This part stands a small linear stage upright on the moving table of an XY positioner. Take the middle of the 45 × 45 mm table as datum, z up: the table offers M2 threads at x, y = ±12.5 mm, usable for 2.65 mm, and at x = ±10, y = 0 two holes into which 2 mm pins, 5 mm long, slip by half their length. The upright stage has a 45 mm square base lying in the plane y = -22.5 with its centre at z = 27; it is held by four M2 screws on a 39 mm square and two like pins at x = ±10, z = 27. It weighs 80 g, is 14 mm thick and carries 0.5 kg up to 30 mm in front of its own table, where micrometres of droop matter. Forty a year are needed, for room air.

Strength is no issue here; lean is. The payload hangs 44 mm in front of the wall and, with the stage, gives about 220 N mm. A bare 5 mm wall, 45 mm wide, would lean about 0.15 mrad over the 22 mm up to the stage's centre, which is 6.6 µm of droop at the payload. So I add a 5 mm gusset from the floor's far edge to 47 mm up the wall. It runs between the screw pairs, 7.9 mm from their counterbores, and leaves a driver free access.

The bracket is milled from 6061-T6 plate, tumbled and anodised; forty pieces do not pay for a casting tool. The inside corner has a 3.5 mm radius for a stout cutter. The floor screws seat 3 mm above the table, so an M2 × 5 enters 2 mm and cannot bottom. The pin holes are reamed to 1.98 mm for a press fit, 2.65 mm deep, and blind. The wall is tapped right through for the stage's screws.

CAD program (CadQuery, mm):

```python
"""Upright bracket."""

import cadquery as cq

M2 = 2
CLEAR = {M2: 2.2}
COUNTERBORE = {M2: 4.2}
WIDE_R = 3.5
STAGE_W = 45
MOUNT = 19.5  # half the square of the four M2 mounting screws
DOWEL_Y = 10
DOWEL_PRESS_D = 1.98
DOWEL_DRILL = 1.8
BLIND_DEEP = 2.65
BLIND_FLOOR = 3.3
PLATE_T, TABLE_SCREW, TABLE_SEAT = 5, 12.5, 3  # an M2 x 5 on that seat goes 2 into a table
GUSSET_W = 5
UPRIGHT_Z, UPRIGHT_GUSSET_Z = 27, 47  # centre of the upright stage; where the gusset starts


def corners(x):
    return [(sx * x, sy * x) for sx in (-1, 1) for sy in (-1, 1)]


def top(z):
    return cq.Workplane("XY", origin=(0, 0, z))


def under(z=0):
    """A face that looks down, with the piece's x and, turned over, its y."""
    return cq.Workplane(cq.Plane(origin=(0, 0, z), xDir=(1, 0, 0), normal=(0, 0, -1)))


def dowel_holes(body, face, points, d=DOWEL_PRESS_D):
    """Blind, drilled to a flat floor and reamed."""
    return body.copyWorkplane(face).pushPoints(points).cboreHole(DOWEL_DRILL, d, BLIND_DEEP, BLIND_FLOOR)


CROSS_DOWELS = [(-DOWEL_Y, 0), (DOWEL_Y, 0)]  # under the floor; the wall's pins have the same x

half, high = STAGE_W / 2, UPRIGHT_Z + STAGE_W / 2
back = PLATE_T - half
wall = cq.Workplane("XZ", origin=(0, -half, 0))

angle = (
    cq.Workplane("YZ")
    .polyline([(-half, 0), (half, 0), (half, PLATE_T), (back, PLATE_T), (back, high), (-half, high)])
    .close()
    .extrude(half, both=True)
    .edges(cq.selectors.NearestToPointSelector((0, back, PLATE_T)))
    .fillet(WIDE_R)
)
gusset = (
    cq.Workplane("YZ")
    .polyline([(-half, PLATE_T), (half, PLATE_T), (back, UPRIGHT_GUSSET_Z), (back, high), (-half, high)])
    .close()
    .extrude(GUSSET_W / 2, both=True)
    .edges(cq.selectors.NearestToPointSelector((0, back, UPRIGHT_GUSSET_Z)))
    .fillet(WIDE_R)
)
bracket = (
    angle.union(gusset)
    .copyWorkplane(top(PLATE_T + WIDE_R))
    .pushPoints(corners(TABLE_SCREW))
    .cboreHole(CLEAR[M2], COUNTERBORE[M2], PLATE_T + WIDE_R - TABLE_SEAT)
    .copyWorkplane(wall)
    .pushPoints([(x, UPRIGHT_Z + z) for x, z in corners(MOUNT)])
    .hole(M2, PLATE_T + WIDE_R)
)
bracket = dowel_holes(bracket, under(), CROSS_DOWELS)
bracket = dowel_holes(bracket, wall, [(x, UPRIGHT_Z) for x, _ in CROSS_DOWELS])

result = bracket
```
